Coloured trim round a robot's right arm, on the side of its chest. Heights are from the floor, x from the middle (right is negative), y backward.
- The chest is a front and a back shell that meet at y = 0. Either must come off without the other, and this part belongs to the front one.
- Skin: curved, at x = -185 at height 1,170, -195 at 1,254 and -188 at 1,336.
- The arm leaves through a 78 mm hole centred at height 1,258. Its ball-shaped top is 96 mm across and must stay visible as a ball.
- The hanging arm comes in to x = -207 at height 1,195. Leave 10 mm of air there for fingers.
- The shell may not be drilled for it; wiped daily; blue.
- 100 a year.

Because the shells part at y = 0, the trim is only the front half of a ring and stops 0.3 mm short of the seam.

Its outline is a drop: an arc of 72 mm radius round the arm, drawn down to a 22 mm tip that ends at height 1,156. The 118 mm opening leaves at least 7 mm round the arm's ball, so the ball reads as a separate shape.

The ring stands 4 mm off the skin. In the armpit that puts its face near x = -195, about 12 mm from the hanging arm.

The skin curves both ways, so the back of the ring copies it with 0.1 mm for adhesive. That makes sintered PA12 the simple choice: no tool, and the curve costs nothing. It is painted blue before it is bonded on, which saves masking the white shell.

The part in CadQuery (millimetres):

```python
"""Right shoulder ring front."""

import math
import cadquery as cq

# Rows: height, half width, front y, back y, y of the widest line, fullness (2 an ellipse, 5 nearly square)
CHEST = ((969, 145, -104, 82, 0, 2.8), (1005, 141, -103, 80, 0, 2.8), (1055, 135, -102, 78, 0, 2.8),
         (1115, 154, -101, 81, 0, 3.2), (1170, 185, -100, 84, 0, 4), (1225, 194, -103, 85, 0, 4.6),
         (1275, 196, -135, 85, 0, 5), (1305, 195, -147, 85, 0, 5), (1336, 188, -131, 82, 0, 4.2),
         (1357, 158, -98, 76, 0, 3.4), (1372, 108, -65, 64, 0, 2.6), (1379, 62, -50, 50, 0, 2.1),
         (1387, 38, -38, 38, 0, 2))
POINTS = 40  # round each section
SECTIONS = 30
DRAFT = 3  # degrees by which the sides lean in from the widest line
FRONT = -1
FAR = 2000


def running(steps):
    """The running total of the steps, from 0."""
    run = [0]
    for step in steps:
        run.append(run[-1] + step)
    return run


def step_at(run, s):
    """The index of the step in which s lies."""
    return max(i for i, start in enumerate(run[:-1]) if start <= s)


def outline(row):
    """Points round one section, anticlockwise from the middle of the back."""
    z, half, front, back, widest, fullness = row
    steps, quarters = POINTS // 4, []
    for depth in (back - widest, front - widest):
        fine, lean = [], math.tan(math.radians(DRAFT)) * abs(depth)
        for k in range(201):
            across, along = (abs(f(k * math.pi / 400)) ** (2 / fullness) for f in (math.sin, math.cos))
            fine.append(cq.Vector((half - lean * along) * across, widest + depth * along, z))
        run = running((b - a).Length for a, b in zip(fine, fine[1:]))
        quarter = []
        for k in range(steps):
            s = run[-1] * k / steps
            i = step_at(run, s)
            quarter.append(fine[i] + (fine[i + 1] - fine[i]) * ((s - run[i]) / (run[i + 1] - run[i])))
        quarters.append(quarter + [fine[-1]])
    side = quarters[0] + quarters[1][-2::-1]
    return [cq.Vector(-p.x, p.y, z) for p in side] + side[-2:0:-1]


def faired(rows):
    """The rows at gentle steps, on curves that pass through the given ones and never overshoot them."""
    steps = [math.hypot(b[0] - a[0], max(abs(v - u) for u, v in zip(a[1:4], b[1:4]))) ** 0.6 for a, b in zip(rows, rows[1:])]
    rates = [[(v - u) / h for u, v in zip(a, b)] for a, b, h in zip(rows, rows[1:], steps)]
    slopes = [rates[0], *([2 * p * q / (p + q) if p * q > 0 else 0 for p, q in zip(a, b)] for a, b in zip(rates, rates[1:])), rates[-1]]
    run, out = running(steps), []
    for i in range(SECTIONS - 1):
        s = i * run[-1] / (SECTIONS - 1)
        k = step_at(run, s)
        t, h = (s - run[k]) / steps[k], steps[k]
        out.append([(1 + 2 * t) * (1 - t) ** 2 * a + t * (1 - t) ** 2 * h * p + t * t * (3 - 2 * t) * b + t * t * (t - 1) * h * q
                    for a, b, p, q in zip(rows[k], rows[k + 1], slopes[k], slopes[k + 1])])
    return [*out, rows[-1]]


def body(rows, inset):
    """The room that lies inset within the form, or around it if negative; it runs past both ends."""
    grid = [outline(row) for row in faired(rows)]
    ends = {0: rows[0][0] - 1, len(grid) - 1: rows[-1][0] + 1}
    wires = []
    for i, ring in enumerate(grid):
        points = []
        for k, point in enumerate(ring):
            rise = grid[min(i + 1, len(grid) - 1)][k] - grid[max(i - 1, 0)][k]
            point = point - (ring[(k + 1) % len(ring)] - ring[k - 1]).cross(rise).normalized() * inset
            points.append(point + rise * ((ends[i] - point.z) / rise.z) if i in ends else point)
        edge = cq.Edge.makeSpline(points, periodic=True, parameters=list(range(len(points) + 1)))
        wires.append(cq.Wire.assembleEdges([edge]))
    return cq.Solid.makeLoft(wires)


GLUE_LINE = 0.1
SEAM = 0.3
RING_Z, RING_R, RING_BORE, RING_TIP, RING_T = 1254, 72, 118, (22, 1178), 4


def shoulder_ring(face):
    """Parted at the chest's seam, so that either shell comes off alone."""
    tip_r, tip_z = RING_TIP
    slope = math.asin((RING_R - tip_r) / (RING_Z - tip_z))
    upper, lower = [[(side * r * math.cos(slope), z - r * math.sin(slope)) for side in (1, -1)] for r, z in ((RING_R, RING_Z), RING_TIP)]
    half = cq.Workplane("XY").box(FAR, FAR, 2 * FAR).translate((0, face * (SEAM + FAR / 2), 0))
    return (
        cq.Workplane("YZ").workplane(offset=130)
        .moveTo(*upper[0])
        .threePointArc((0, RING_Z + RING_R), upper[1])
        .lineTo(*lower[1])
        .threePointArc((0, tip_z - tip_r), lower[0])
        .close()
        .moveTo(0, RING_Z)
        .circle(RING_BORE / 2)
        .extrude(90)
        .intersect(half)
        .intersect(cq.Workplane(obj=body(CHEST, -RING_T)))
        .cut(cq.Workplane(obj=body(CHEST, -GLUE_LINE)))
    )


piece = shoulder_ring(FRONT)

result = piece.mirror("YZ")
```
